We need the surround for a turntable's speed knob, which also carries the rotary switch. Heights are from the plinth's top face, on the knob's axis.

- The plinth has a recess 45 mm across and 7 mm deep, with a 20 mm hole below it for the switch body. Two pilot holes for 3.5 mm countersunk wood screws lie 15 mm either side of the axis.
- The switch comes from below, its mounting face level with the recess floor. It has an M7 bush 6 mm long, a nut 10 mm across flats and 2 mm thick, and a locating tab 2 mm across and 2 mm high, 6.5 mm from the axis.
- The knob is 39 mm across and 10 mm high, its lower edge level with the plinth's top. Fingers must still grip it.
- The platter's rim passes 31 mm from the axis.

A hand may twist the switch against its stop with 0.3 N m. Indoor use, in view; 3,000 a year.

The piece is a visible cup with a flange, and 3,000 a year carries a mould, so it is black ABS, injection-moulded.

The 52 mm flange covers the recess's edge by 3.5 mm all round and stays about 5 mm clear of the platter. It rises only 4 mm, so 6 mm of the knob stands free to grip, and its top slopes in to the well. The well leaves about 0.5 mm round the knob.

The floor is 2.5 mm thick. With the 2 mm nut it uses 4.5 of the bush's 6 mm. The locating tab enters a 2.2 mm hole and takes the twist: 0.3 N m / 6.5 mm = 46 N, on 2 × 2 mm, is 12 MPa, which ABS bears. The screw heads sink into countersinks under the knob, out of sight.

The part that enters the recess tapers from 44.1 to 43.8 mm for draft. The wall between it and the well is 2 mm, close to the floor, so that these two cool evenly. A solid flange would be up to 4 mm thick, twice the wall, and its visible top would show sink marks. So the flange has a groove in its underside, from 45.2 to 48.4 mm across and 1.5 mm deep. That leaves 1.5 to 2.5 mm of plastic round the groove, which lies hidden on the plinth.

The part in CadQuery (millimetres):

```python
"""Bezel."""

import cadquery as cq

SCREW_CLEAR = 3.8
KNOB_D = 39
BEZEL_D = 52
BEZEL_H = 4
BEZEL_SEAT = 45
BEZEL_SINK = 7
BEZEL_FLOOR = 2.5
GROOVE_FROM = 45.2
GROOVE_TO = 48.4
GROOVE_DEPTH = 1.5
BEZEL_SCREW_R = 15
BEZEL_SCREWS = [(-BEZEL_SCREW_R, 0), (BEZEL_SCREW_R, 0)]


def turned(*points):
    """A solid of revolution about z from (radius, height) points."""
    return cq.Workplane("XZ").polyline(points).close().revolve(360, (0, 0, 0), (0, 1, 0))


r, well, floor = BEZEL_D / 2, KNOB_D / 2 + 0.6, BEZEL_FLOOR - BEZEL_SINK
result = (
    turned((0, -BEZEL_SINK), (BEZEL_SEAT / 2 - 0.6, -BEZEL_SINK), (BEZEL_SEAT / 2 - 0.45, 0),
           (GROOVE_FROM / 2, 0), (GROOVE_FROM / 2 + 0.05, GROOVE_DEPTH),  # the groove keeps the flange's top from sinking
           (GROOVE_TO / 2 - 0.05, GROOVE_DEPTH), (GROOVE_TO / 2, 0), (r, 0), (r - 0.1, BEZEL_H),
           (r - 1, BEZEL_H), (well, 2), (well - 0.15, floor), (0, floor))
    .edges("%CIRCLE")
    .filter(lambda e: abs(e.Center().z - floor) < 0.01)
    .fillet(0.8)
    .copyWorkplane(cq.Workplane("XY", origin=(0, 0, floor)))
    .pushPoints([(0, 0)])
    .hole(2 * 3.6)
    .pushPoints(BEZEL_SCREWS)
    .cskHole(SCREW_CLEAR, 2 * 3.5, 90)
    .pushPoints([(0, 6.5)])  # for the switch's locating tab
    .hole(2 * 1.1)
)
```
